Yearly need: 3,000. This is the outboard half of a fold-down hinge in a drone's rotor arm; it carries the outer tube and a hand latch.

Datum: meeting face x = 0, arm axis y = z = 0, outboard +x. The mating half has a lug 22 mm wide from x -15 to 0, down to z -40, with a 1 mm friction washer on each side. The pin is a 6 mm shoulder screw, 40 mm under the head, at x -7, z -27. With a spring washer under its head, 1.9 mm high as fitted, and an M5 washer and nut on the far side, it squeezes the joint with 2 kN. After 90° of fold the lug's front must rest on this half at z -20, x 0 to 6.

The tube is carbon fibre, 35 mm outside, cut to suit, with a glass ply over its end to keep it off the aluminium. It is glued in and riveted at x 48 with 4 mm rivets from both sides. An 11 mm cable sleeve passes through a guide ring 33.8 mm outside. The latch lever, 10 mm wide, turns on a 4 x 18 mm pin at x 12, z 27.5. A 5 mm spring stands under it at x 22, from z 20.5.

Load: 147 N up at x 391; in a hard landing the arm's weight pulls it down with 15 N m. Wet, dusty, chemical spray.

The part has to pass the arm's bending into a face and a pin, and give the latch a firm base. Milled 6061-T6 does both in one piece; anodising protects it.

Two ears reach back past the meeting face to the pin. Their gap is 24 mm, for the lug and its washers, and they are 40 mm over the outside, so each is 8 mm thick. The spring washer keeps the screw's shoulder 1.9 mm short of the far ear's face, so the nut bears on the ear and not on the shoulder. They keep 4 mm of metal round the hole. A gusset carries the pin's pull, at most 147 x 398 / 27 = 2.2 kN, up into the sleeve. The floor between the ears is flat at z -20, where the lug comes to rest.

The tube sits 40 mm deep in a 35.1 mm seat inside a 39 mm sleeve. At its end the stress is 147 x 371 / 2,003 mm³ = 27 MPa.

The latch lies in a 10.4 mm slot in an 18 mm rib. The slot's floor at z 22 limits the lever's lift, and a 5.5 mm pocket keeps the spring upright.

The model, in CadQuery:

```python
"""Fold fork. The outer half. Thrust presses its face on the mating half's, so the latch only carries the arm's weight."""

import math
import cadquery as cq

SOCKET_D = 35.1
FOLD_L = 60
FOLD_SEAT = 40
SLEEVE_D, FOLD_HEAD_D, FOLD_BORE, FOLD_FILLET = 39, 40, 34, 5.5
PIVOT_R = 7
PIVOT_X, PIVOT_Z = -PIVOT_R, -FOLD_HEAD_D / 2 - PIVOT_R
LUG_Z = -40
FORK_GAP = 24
FORK_L = 11
RIB_W, RIB_Z, RIB_L, SLOT_W, SLOT_Z = 18, 33, 27, 10.4, 22
RIVET_X = 48
RIVET_D = 4
FOLD_PIN_D = 6
LATCH_X = 12
LATCH_Z = 27.5
DOWEL_HOLE = 3.97
SPRING_X = 22
SPRING_Z = 20.5
SPRING_SEAT_D = 5.5
UP = (True, True, False)


def fold_end_view(d, under):
    """A fold half seen along the tube: the sleeve, the latch's rib on top and the lug or fork below."""
    r = d / 2
    # the fillet's centre, and where it meets the sleeve
    fy = RIB_W / 2 + FOLD_FILLET
    fz = math.sqrt((r + FOLD_FILLET) ** 2 - fy**2)
    ty, tz = (c * r / (r + FOLD_FILLET) for c in (fy, fz))
    return (
        cq.Workplane("YZ")
        .moveTo(-RIB_W / 2, RIB_Z)
        .lineTo(RIB_W / 2, RIB_Z)
        .lineTo(RIB_W / 2, fz)
        .tangentArcPoint((ty, tz), relative=False)
        .tangentArcPoint((r, 0), relative=False)
        .lineTo(r, under)
        .lineTo(-r, under)
        .lineTo(-r, 0)
        .tangentArcPoint((-ty, tz), relative=False)
        .tangentArcPoint((-RIB_W / 2, fz), relative=False)
        .close()
    )


def fork_side_view():
    """The ears round the pin, with a gusset that runs up to the sleeve."""
    under = -FOLD_HEAD_D / 2
    middle, end = (
        (PIVOT_X + PIVOT_R * math.cos(math.radians(a)), PIVOT_Z + PIVOT_R * math.sin(math.radians(a)))
        for a in (195, 300)
    )
    return (
        cq.Workplane("XZ")
        .moveTo(PIVOT_X, under)
        .threePointArc(middle, end)
        .lineTo(FORK_L, under - 2)
        .lineTo(FORK_L, RIB_Z)
        .lineTo(0, RIB_Z)
        .lineTo(0, under)
        .close()
    )


def across_tube(x):
    """A workplane across the tube at x, its local x pointing up."""
    return cq.Workplane(cq.Plane(origin=(x, 0, 0), xDir=(0, 0, 1), normal=(1, 0, 0)))


def cross_hole(d, x, z):
    """The tool for a hole right across the part."""
    return cq.Workplane("XZ").center(x, z).circle(d / 2).extrude(SLEEVE_D, both=True)


head = (
    fold_end_view(FOLD_HEAD_D, PIVOT_Z - PIVOT_R - 1)
    .extrude(RIB_L, both=True)
    .intersect(fork_side_view().extrude(SLEEVE_D, both=True))
)

# the sleeve, with the rest of the latch's rib filleted onto it
rib = across_tube(FORK_L).box(RIB_Z, RIB_W, RIB_L - FORK_L, centered=(False, True, False))
sleeve = (
    across_tube(FORK_L)
    .circle(SLEEVE_D / 2)
    .extrude(RIB_L - FORK_L)
    .union(rib)
    .edges("|X")
    .edges("<Z")
    .fillet(FOLD_FILLET)
    .union(across_tube(RIB_L).circle(SLEEVE_D / 2).extrude(FOLD_L - RIB_L))
)

# the tube's seat with its lead-in, and the cable way
r, seat = SOCKET_D / 2, FOLD_L - FOLD_SEAT
bore = (
    cq.Workplane("XZ")
    .polyline([
        (0, 0), (0, -FOLD_BORE / 2), (seat, -FOLD_BORE / 2), (seat, -r),
        (FOLD_L - 0.5, -r), (FOLD_L, -r - 0.5), (FOLD_L, 0),
    ])
    .close()
    .revolve(360, (0, 0), (1, 0))
)
latch_slot = cq.Workplane("XY", origin=(0, 0, SLOT_Z)).box(2 * FOLD_L, SLOT_W, RIB_Z - SLOT_Z, centered=UP)
fork_gap = cq.Workplane("XY", origin=(0, 0, LUG_Z)).box(2 * FOLD_L, FORK_GAP, -FOLD_HEAD_D / 2 - LUG_Z, centered=UP)
spring_seat = cq.Workplane("XY", origin=(SPRING_X, 0, SPRING_Z)).circle(SPRING_SEAT_D / 2).extrude(RIB_Z - SPRING_Z)

result = (
    head.union(sleeve)
    .cut(bore)
    .cut(cross_hole(RIVET_D + 0.1, RIVET_X, 0))
    .cut(latch_slot)
    .cut(fork_gap)
    .cut(cross_hole(FOLD_PIN_D, PIVOT_X, PIVOT_Z))
    .cut(cross_hole(DOWEL_HOLE, LATCH_X, LATCH_Z))
    .cut(spring_seat)
)
```
